Design the fixed knife that strips branches from the back of a stem. The stem stands upright, 60 to 150 mm thick, and is pulled down past the knife with up to 39 kN. Bundles up to 175 mm must also fit in its hollow.

The knife is welded on a flat deck. Datum: a vertical axis 90 mm behind the line on which every stem's back rests. The deck's edge is hollowed to 90 mm radius about this axis. In front of the knife stands a flat plate, 97 mm high, with its rear face 98 mm from the axis. Pin heads of 32 mm stand on the deck 120 mm to each side and 25 mm forward of the axis.

Two moving knives cover the stem's other side. Expect frozen branches and grit. 60 a year.

Branches arrive from above, so the edge is on top and the force runs straight down the strip into its weld. A strip 8 mm thick fills the space between the 90 mm hollow and the plate at 98 mm, and the plate backs it in the middle.

The inner radius is 90 mm, just above the 87.5 mm of the largest bundle, and flush with the deck's edge. The arc covers 130°. It stops short of a half circle, so stems enter freely, and its ends stay clear of the pin heads.

At 100 mm high, the edge stands 3 mm above the plate and meets the branches first. The bevel is 30° on the outside with a 1 mm land at the stem's side, because a feathered edge would chip on frozen knots.

I use 450 HB wear steel: laser cut flat, rolled, ground wet to keep its hardness, and welded with preheat.

CAD program (build123d, mm):

```python
"""Back knife."""

import math
from build123d import *

STRIP_T, STRIP_BEVEL, STRIP_LAND = 8, 30, 1  # the three delimbing knives
BACK_KNIFE_R, BACK_KNIFE_ARC, BACK_KNIFE_H = 90, 130, 100


def profile(*spots):
    """A face, anticlockwise through corners (x, y), rounded corners (x, y, radius) and lobes."""
    spots = [(Vector(s[0], s[1]), *s[2:], 0, 0)[:3] for s in spots]
    lines = []
    for (a, _, ra), (b, _, rb) in zip(spots, spots[1:] + spots[:1]):
        out = (b - a).normalized().rotate(Axis.Z, -math.degrees(math.acos((ra - rb) / (b - a).length)))
        lines.append([a + out * ra, b + out * rb, out.rotate(Axis.Z, 90)])
    arcs = []
    for (_, round_off, radius), before, after in zip(spots, lines[-1:] + lines, lines):
        if round_off:
            back = round_off * math.tan(math.radians(before[2].get_angle(after[2]) / 2))
            before[1], after[0] = before[1] - before[2] * back, after[0] + after[2] * back
        if round_off or radius:
            arcs.append(Edge.make_tangent_arc(before[1], before[2], after[0]))
    face = Face(Wire.combine([Edge.make_line(a, b) for a, b, _ in lines] + arcs)[0])
    return face if face.normal_at().Z > 0 else -face


radius = BACK_KNIFE_R
arc = BACK_KNIFE_ARC
height = BACK_KNIFE_H

rise = (STRIP_T - STRIP_LAND) / math.tan(math.radians(STRIP_BEVEL))
with BuildPart() as knife:
    with BuildSketch(Plane.XZ):
        add(profile((radius, 0), (radius + STRIP_T, 0), (radius + STRIP_T, height - rise), (radius + STRIP_LAND, height), (radius, height)))
    revolve(axis=Axis.Z, revolution_arc=arc)

result = knife.part
```
